- Outer half of a toy robot's hollow white leg. Datum: x outward from the seam, y back, z above the floor; hip z 74, ankle z 25. Sizes in mm.
- Foot: trunnion 6.4 across, x 21.4–23.3, in a lug that ends at x 21.4. It rocks ±10°. Its drum, radius 21.7 at the seam about y 2.1, z 25, must stay covered, with gaps under 5.
- Inner half: sockets 5.1 across at (y −15.3, z 39) and (15.3, 43.2), with 2.6 screws from its side. A 2.2 screw goes in from outside at (−12.2, 76.3).
- Ankle disc, glued: 20 across, seat at x 23.4 leaning 7°, two 2 mm pegs at y ±7.6.
- Steel pin at y 11, z 78.5, ending at x 2.5. It is pressed in a link's head, 5.5 across, which ends at x 2.8; its other end lies loose in the torso. Pin and link must not creep outward.
- Weight on the leg: 4.7 N.
- 100,000 a year.

As a visible shell with screw bosses, this is an ABS moulding, parted on the seam, with walls of about 1.6 mm. Thigh and knee bulge about 14 mm from the seam. The shin flares to nearly 25 mm, so that its hem hangs over the foot's drum. The hem is cut up over toe and heel to let the foot rock.

The trunnion runs in a 6.52 mm bore, because play here tilts the robot. The wall round it leans with the disc's seat, and is 1.35 mm thick above the trunnion, where it bears. With half the leg's load on this side, the pressure is 2.4 / (6.4 × 1.35) = 0.3 MPa. The glued disc covers the bore.

Two long bosses take the shin screws, and their ends enter the inner half's sockets to line up the seam. The rear boss is tied to the wall by a web. The thigh screw's head sits in a well. A post from the thigh's wall ends 0.3 mm from the link's head, and keeps the link and its pin in.

CAD program (CadQuery, mm):

```python
"""Left leg outer."""

import math
import cadquery as cq

THIN = 1.6  # limbs, lenses and ribs
DRAFT, RIB_DRAFT = 0.7, 0.6
RELIEF, BEVEL = 0.6, 1  # depth of panel lines and height of raised panels; width of their edges
FIT = 0.1  # gap at each face of a trapped piece
SNUG = 0.12  # play on the diameter at hips, ankles and links, which hold the robot upright
LEAD_IN = 0.3  # chamfer on pegs and bores
PILOT, BOSS_D = 2.1, 5.2
SPIGOT = 1  # a boss enters the other half so far
SMALL_CLEAR = 2.4
PEG_D = 2
HIP_Z = 74
ANKLE_Z = 25
LINK_OFFSET = (11, 4.5)
LINK_X = (-3.2, -0.2)
SPINE_H = 3
LINK_TOP = (LINK_OFFSET[0], HIP_Z + LINK_OFFSET[1])
THIGH_FRONT = [(0, 89), (-10.6, 84.6), (-15, 74), (-13.3, 64), (-8.5, 57), (0, 55)]
THIGH = THIGH_FRONT + [(8.5, 57), (13.8, 64), (16.9, 75.5), (12.3, 85.6)]  # fuller behind, round the link's head
THIGH_OUT = 14.3
KNEE = [(0, 66), (8, 65), (12.7, 61.7), (14, 57), (13, 51), (8, 47), (0, 46)]
KNEE_OUT = 13.6
SHIN = [(11.5, -22.5, 27, 24.7), (22.5, -22.3, 26.5, 24.3), (33.5, -21, 24.5, 22.6), (44.5, -17.8, 19.5, 19.1), (55.5, -12.3, 12.3, 12.2)]  # z, front, back, half width
SHIN_FULL = 3.1
ARCH = [(0, 30.4), (11.2, 30), (11.8, 28.4), (16.5, 27.2), (20, 24.8), (21.8, 20.4), (22.3, 9)]  # (x, z)
TOE_CUT = [(-30, 9), (-8.5, 9), (-10, 16), (-12.5, 22.5), (-30, 22.5)]
HEEL_CUT = [(10.5, 9), (11.3, 23), (12.5, 28.5), (15, 31.8), (20.5, 36.2), (35, 38.5), (35, 9)]
SHIN_PANEL = [(13, 26), (10.3, 40), (8, 44), (4.5, 45.8), (0, 46.2)]  # (x, z)
KNEE_PAD = [(4.5, 52.8), (3.3, 58)]  # (x, z)
SHIN_STRIPE = [(-3.5, 48.5), (-7, 44), (-8.5, 38.5)]
THIGH_SCREW, THIGH_WELL_D, THIGH_SEAT = (-12.2, 76.3), 6.6, 2
SHIN_SCREWS = [(-15.3, 39), (15.3, 43.2)]  # (y, z) of the front and the rear one
DISC_R = 10
DISC_X = 23.4
DISC_TILT = 7
DISC_PEG_Y = 7.6
TRUNNION_D = 6.4
TRUNNION_X = (21.4, 23.3)
FRONT = cq.Plane.named("XZ")
SIDE = cq.Plane.named("YZ")


def both(half):
    """A symmetric outline from its right half."""
    return [*half, *((-x, y) for x, y in reversed(half) if x)]


def flipped(points):
    return [(-x, y) for x, y in reversed(points)]


def area_sign(points):
    return math.copysign(1, sum(a[0] * b[1] - a[1] * b[0] for a, b in zip(points, points[1:] + points[:1])))


def swell(n, wide, high, steps, lean):
    """Even steps along a quarter of a superellipse of fullness n, from its foot to its crown, as shares of its width and height; it leans in from the foot, for draft."""
    turns = [k * math.pi / 400 for k in range(201)]
    fine = [(math.cos(t) ** (2 / n) * (1 - math.tan(math.radians(lean)) * high / wide * math.sin(t) ** (2 / n)), math.sin(t) ** (2 / n)) for t in turns]
    run = [0]
    for a, b in zip(fine, fine[1:]):
        run.append(run[-1] + math.hypot((b[0] - a[0]) * wide, (b[1] - a[1]) * high))
    spots = []
    for k in range(steps):
        s = run[-1] * k / steps
        i = sum(r <= s for r in run) - 1
        share = (s - run[i]) / (run[i + 1] - run[i])
        spots.append(tuple(a + (b - a) * share for a, b in zip(fine[i], fine[i + 1])))
    return spots


def contour(points, inset=0):
    """A closed curve through points, moved inward by inset."""
    curve = cq.Edge.makeSpline([cq.Vector(*p) for p in points], periodic=True)
    if not inset:
        return curve
    turn = cq.Vector(0, 0, inset * area_sign(points))
    spots = [k / (2 * len(points)) for k in range(2 * len(points))]
    return cq.Edge.makeSpline([curve.positionAt(t) + turn.cross(curve.tangentAt(t)) for t in spots], periodic=True)


def pillow(points, peak, height, n, inset=0):
    """A smooth half body that swells from an outline to its peak, outward from the seam. With inset: the same under its skin, reaching past the seam."""
    rim, peak, high = contour(points, inset), cq.Vector(*peak), height - inset
    wide, past = min((cq.Vector(*p) - peak).Length for p in points), 0.5 * (inset > 0)
    rings = []
    for s, h in swell(n, wide, high, 10, 1.5):
        ring = rim.translate(peak * -1).scale(s).translate(peak + cq.Vector(0, 0, h * (high + past) - past))
        rings.append(cq.Wire.assembleEdges([ring.moved(SIDE.location)]))
    return cq.Solid.makeLoft(rings)


def grown(points, grow):
    """A polygon's corners, anticlockwise, with each side moved outward."""
    if area_sign(points) < 0:
        points = points[::-1]
    corners = [cq.Vector(*p) for p in points]
    normals = [(b - a).normalized().cross(cq.Vector(0, 0, 1)) for a, b in zip(corners, corners[1:] + corners[:1])]
    return [p + (m + n) * (grow / (1 + m.dot(n))) for p, m, n in zip(corners, normals[-1:] + normals, normals)]


def prism(points, start, end, draft):
    """A polygon of (y, z) drawn out from start to end along x; with draft it grows on its way."""
    grow = (end - start) * math.tan(math.radians(draft))
    rings = [cq.Wire.makePolygon([cq.Vector(x, p.x, p.y) for p in grown(points, g)], close=True) for x, g in ((start, 0), (end, grow))]
    return cq.Solid.makeLoft(rings, True)


def post(plane, at, d, start, end, draft=DRAFT):
    """A boss, pin or hole, d across at start; with draft it grows toward end."""
    base, long = plane.toWorldCoords((*at, start)), end - start
    if not draft:
        return cq.Solid.makeCylinder(d / 2, long, base, plane.zDir)
    return cq.Solid.makeCone(d / 2, d / 2 + long * math.tan(math.radians(draft)), long, base, plane.zDir)


def band(points, width):
    """The outline of a strip along a line of points, with pointed ends."""
    path = [cq.Vector(*p) for p in points]
    ways = [(b - a).normalized() for a, b in zip(path, path[1:])]
    sides = [(u + v).cross(cq.Vector(0, 0, width / 2 / (1 + u.dot(v)))) for u, v in zip(ways[:1] + ways, ways + ways[-1:])]
    corners = [path[0] - ways[0] * (width / 3), *(p + s for p, s in zip(path, sides)), path[-1] + ways[-1] * (width / 3), *(p - s for p, s in zip(path[::-1], sides[::-1]))]
    return [(p.x, p.y) for p in corners]


def depth(body, plane, at):
    """How far a body, or its mirror image, stands out from the plane at a place."""
    for x in (at[0] + 0.01, -at[0] - 0.01):
        line = cq.Edge.makeLine(plane.toWorldCoords((x, at[1], -60)), plane.toWorldCoords((x, at[1], 60)))
        hits = line.intersect(body).Vertices()
        if hits:
            return max(abs(plane.toLocalCoords(v.Center()).z) for v in hits)
    return 0


def bevelled(plane, points, low, high, bevel):
    """A polygon's prism, whose sides slope outward by bevel between two skins."""
    def ring(grow, height):
        corners = grown(points, grow)
        sides = [[a + (b - a) * (k / 4) for k in range(5)] for a, b in zip(corners, corners[1:] + corners[:1])]
        return cq.Wire.assembleEdges([cq.Edge.makeSpline([plane.toWorldCoords((p.x, p.y, height((p.x, p.y)))) for p in side], parameters=[0, 1, 2, 3, 4]) for side in sides])

    half = bevel / 2
    rings = [ring(-half, lambda at: -8), ring(-half, lambda at: depth(low, plane, at) - 0.15), ring(half, lambda at: depth(high, plane, at) + 0.15), ring(half, lambda at: 55)]
    return cq.Workplane(obj=cq.Solid.makeLoft(rings, True))


def sunk(plane, points, skin):
    """What a recess takes off a skin; skin gives the body at a depth under it."""
    low = skin(RELIEF)
    return bevelled(plane, points, low, skin(0), BEVEL).cut(low)


def raised(plane, points, skin):
    """A panel that stands proud of a skin."""
    high = skin(-RELIEF)
    return bevelled(plane, points, skin(0), high, -1.5 * BEVEL).intersect(high)


def spigot(at):
    """The end of a boss, which enters the other half."""
    return (
        cq.Workplane("YZ", origin=(0.5, *at))
        .circle((BOSS_D - 0.3) / 2)
        .extrude(-SPIGOT - 0.5)
        .faces("<X")
        .edges()
        .chamfer(LEAD_IN)
    )


def pilot(at, start, end):
    """A cored hole for a tapping screw."""
    deep, r = end - start, PILOT / 2
    profile = [(-0.2, 0), (-0.2, r + LEAD_IN + 0.2), (LEAD_IN, r), (deep, r - deep * math.tan(math.radians(RIB_DRAFT))), (deep, 0)]
    return cq.Workplane("XY", origin=(start, *at)).polyline(profile).close().revolve(360, (0, 0, 0), (1, 0, 0))


def shin(inset=0):
    """Half of the flared shin, lofted through its rows; the room inside runs past both ends."""
    past, rings, quarter = 0.5 * bool(inset), [], swell(SHIN_FULL, 22, 22, 6, 1.5)
    for k, (z, front, back, wide) in enumerate(SHIN):
        under = inset * (1 + 0.01 * k * k)  # the wall leans more toward the knee
        mid, half, high = (front + back) / 2, (back - front) / 2 - under, wide - under + past
        points = [cq.Vector(h * high - past, mid + s * half, z + past * (k - 2) / 2) for s, h in [*quarter, (0, 1), *flipped(quarter)]]
        rings.append(cq.Wire.assembleEdges([cq.Edge.makeSpline(points, parameters=list(range(len(points)))), cq.Edge.makeLine(points[-1], points[0])]))
    return cq.Solid.makeLoft(rings)


def knee(inset=0):
    return pillow(both(KNEE), (0, 57.5), KNEE_OUT, 2.6, inset)


def disc_seat():
    """The plane on which an ankle disc lies; it leans with the shin."""
    tilt = math.radians(DISC_TILT)
    return cq.Plane((DISC_X, 0, ANKLE_Z), (0, 1, 0), (math.cos(tilt), 0, math.sin(tilt)))


def leg_form(inset=0):
    thigh = pillow(THIGH, (0, HIP_Z - 2), THIGH_OUT, 2.5, inset)
    return cq.Workplane(obj=shin(inset)).union(cq.Workplane(obj=knee(inset))).union(cq.Workplane(obj=thigh))


def leg_notches():
    """The hem, cut up over toe and heel so that the foot can rock."""
    arch = cq.Workplane("XZ").polyline(both(ARCH)).close().extrude(26)
    return [arch, *(prism(cut, -1, 26, -RIB_DRAFT) for cut in (TOE_CUT, HEEL_CUT))]


def leg_room():
    """The room inside the shell, round its bosses."""
    room = leg_form(THIN)
    for at in SHIN_SCREWS:
        room = room.cut(post(SIDE, at, BOSS_D, -1, 25))
    room = room.cut(post(SIDE, THIGH_SCREW, THIGH_WELL_D + 2.6, -1, 15))
    room = room.cut(post(SIDE, (0, ANKLE_Z), 2 * DISC_R - 1, TRUNNION_X[0] + 0.25, 26, 0))
    # a web from the rear boss to the wall, and a post that keeps the link's pin in the torso
    y, z = SHIN_SCREWS[1]
    room = room.cut(prism(band([(y, z), (y + 5, z + 3)], 3.4), -1, 25, RIB_DRAFT))
    return room.cut(post(SIDE, LINK_TOP, 3, LINK_X[1] + SPINE_H + 0.3, 15))


def make_left_leg_outer():
    shell = leg_form()
    front = cq.Workplane("XY").box(20, 25, 70, centered=False).translate((0, -30, 0))
    for panel, skin in ((SHIN_PANEL, shin), (KNEE_PAD, knee)):
        shell = shell.union(raised(FRONT, both(panel), skin).intersect(front))
    shell = shell.union(cq.Workplane(obj=post(disc_seat(), (0, 0), 2 * DISC_R - 0.4, -1.5, 0, 0)))
    shell = shell.cut(post(disc_seat(), (0, 0), 2 * (DISC_R + FIT), 0, 3, 8))
    shell = shell.cut(sunk(SIDE, band(SHIN_STRIPE, 2), shin))
    shell = shell.cut(leg_room())
    for notch in leg_notches():
        shell = shell.cut(notch)
    shell = shell.cut(post(SIDE, (0, ANKLE_Z), TRUNNION_D + SNUG, 20, 26, 0))
    for y in (-DISC_PEG_Y, DISC_PEG_Y):
        shell = shell.cut(post(SIDE, (y, ANKLE_Z), PEG_D + 0.4, 20, 26, 0))
    for at in SHIN_SCREWS:
        shell = shell.union(spigot(at)).cut(pilot(at, -SPIGOT, 11))
    shell = shell.cut(post(SIDE, THIGH_SCREW, THIGH_WELL_D, THIGH_SEAT, 45))
    return shell.cut(post(SIDE, THIGH_SCREW, SMALL_CLEAR, -1, 3, 0))


result = make_left_leg_outer()
```
